This part joins the customer's pipe to the valve chamber inside a vacuum pump. Heights are from its seat on the case, which is a gasket.
- Top: KF40 flange to ISO 2861, face at +40.2 mm.
- The case has a 53.5 mm hole and four M5 threads on a 65 mm circle. An area 80 mm across is free around it.
- The valve chamber is a 52 mm bore, open from −19.8 mm downward, with a 1 mm lead-in. It may lie 0.5 mm off the case's hole; the joint to it must be vacuum-tight.
- A flat rubber-faced disc, 39 mm across, closes upward at −30.8 mm with 17 N or more. This part gives it its seat.
- A loose screen, 36.6 mm across, must drop in from above and rest 20 mm below the flange face.
- Gas way at least 30 mm. 600 a year.

Flange, spigot and valve seat share one axis, so I turn them from one bar of 6061-T6. It holds vacuum without a coating, and 600 a year needs no casting tools.

The spigot is 51.9 mm in the 52 mm chamber. An O-ring groove with a 48 mm root leaves 2 mm for a 2.5 mm cord, and lies below the chamber's lead-in. The spigot sets the position, so the flange has to follow: its screw holes are 6 mm for M5, which lets it float 0.5 mm. Counterbores lower the screw heads into the 8 mm flange.

The bore is 37 mm down to the screen's ledge and 34 mm below it, which leaves a ledge 1.5 mm wide.

At the bottom a rim 1 mm wide stands 1.5 mm proud. On so narrow a land, 17 N already presses the rubber with 0.15 MPa, more than the 0.1 MPa it seals against.

The model, in OpenSCAD:

```openscad
// Inlet port.

$fn = 96;

GASKET_T = 0.8;  // hard, oil-proof fibre, which keeps its thickness under the screws
BREAK = 0.3;  // chamfer on the KF flange's upper edge and on both outer edges of the screwed flange
PORT_SEAT = 139;
KF_D = 55;
KF_RECESS = 41.2;
KF_DEPTH = 2.5;
KF_RIM = 3;
KF_TAPER = 15;
KF_FACE = 180;
NECK_D = 42;
NECK_R = 2;
NECK_BORE = 37;
THROAT_D = 34;
INLET_D = 78;
INLET_T = 8;
INLET_PCD = 65;
INLET_SINK_D = 9.5;
INLET_SINK = 4.5;
INLET_CLEAR = 6;
INLET_BASE = PORT_SEAT + GASKET_T;
LEDGE = 20;
CHAMBER_D = 52;
VALVE_SEAT = 109;
SEAT_W = 1;
SEAT_H = 1.5;
eps = 0.01;

INLET_FACE = KF_FACE - INLET_BASE;
INLET_END = VALVE_SEAT - INLET_BASE;
GROOVE_D = 48;  // root diameter
GROOVE_Z = INLET_END + 4.5;  // lower flank
GROOVE_W = 3.4;  // width

function arc(centre, r, from, to, steps = 24) =
    [for (k = [0 : steps])
        let (a = from + (to - from) * k / steps)
        centre + r * [cos(a), sin(a)]];

function broken_rim(d, top) = [[d / 2 - BREAK, top], [d / 2, top - BREAK]];

function kf_flange(face) =
    let (back = face - KF_RIM - (KF_D - NECK_D) / 2 * tan(KF_TAPER))
    concat(
        broken_rim(KF_D, face),
        [[KF_D / 2, face - KF_RIM]],
        arc([NECK_D / 2 + NECK_R, back - NECK_R / tan(45 + KF_TAPER / 2)],
            NECK_R, 90 + KF_TAPER, 180)
    );

function kf_bore(face, end, throat) = [
    [throat / 2, end],
    [throat / 2, face - LEDGE],
    [NECK_BORE / 2, face - LEDGE],
    [NECK_BORE / 2, face - KF_DEPTH],
    [KF_RECESS / 2, face - KF_DEPTH],
    [KF_RECESS / 2, face]
];

INLET_TAIL = [
    [INLET_D / 2, BREAK],
    [INLET_D / 2 - BREAK, 0],
    [(CHAMBER_D - 0.1) / 2, 0],
    [(CHAMBER_D - 0.1) / 2, INLET_END + 2 * SEAT_H],
    [(CHAMBER_D - 1.5) / 2, INLET_END + SEAT_H],
    [THROAT_D / 2 + SEAT_W + SEAT_H, INLET_END + SEAT_H],
    [THROAT_D / 2 + SEAT_W, INLET_END]
];

module port_profile() {
    difference() {
        polygon(concat(
            kf_flange(INLET_FACE),
            arc([NECK_D / 2 + NECK_R, INLET_T + NECK_R], NECK_R, 180, 270),
            broken_rim(INLET_D, INLET_T),
            INLET_TAIL,
            kf_bore(INLET_FACE, INLET_END, THROAT_D)
        ));
        translate([GROOVE_D / 2, GROOVE_Z])
            square([4, GROOVE_W]);
    }
}

module inlet_screws() {
    for (k = [0 : 3])
        rotate([0, 0, 45 + 90 * k])
            translate([INLET_PCD / 2, 0, 0])
                children();
}

difference() {
    rotate_extrude()
        port_profile();
    inlet_screws() {
        translate([0, 0, -eps])
            cylinder(d = INLET_CLEAR, h = INLET_T + 2 * eps);
        translate([0, 0, INLET_T - INLET_SINK])
            cylinder(d = INLET_SINK_D, h = INLET_SINK + 2 * eps);
    }
}
```
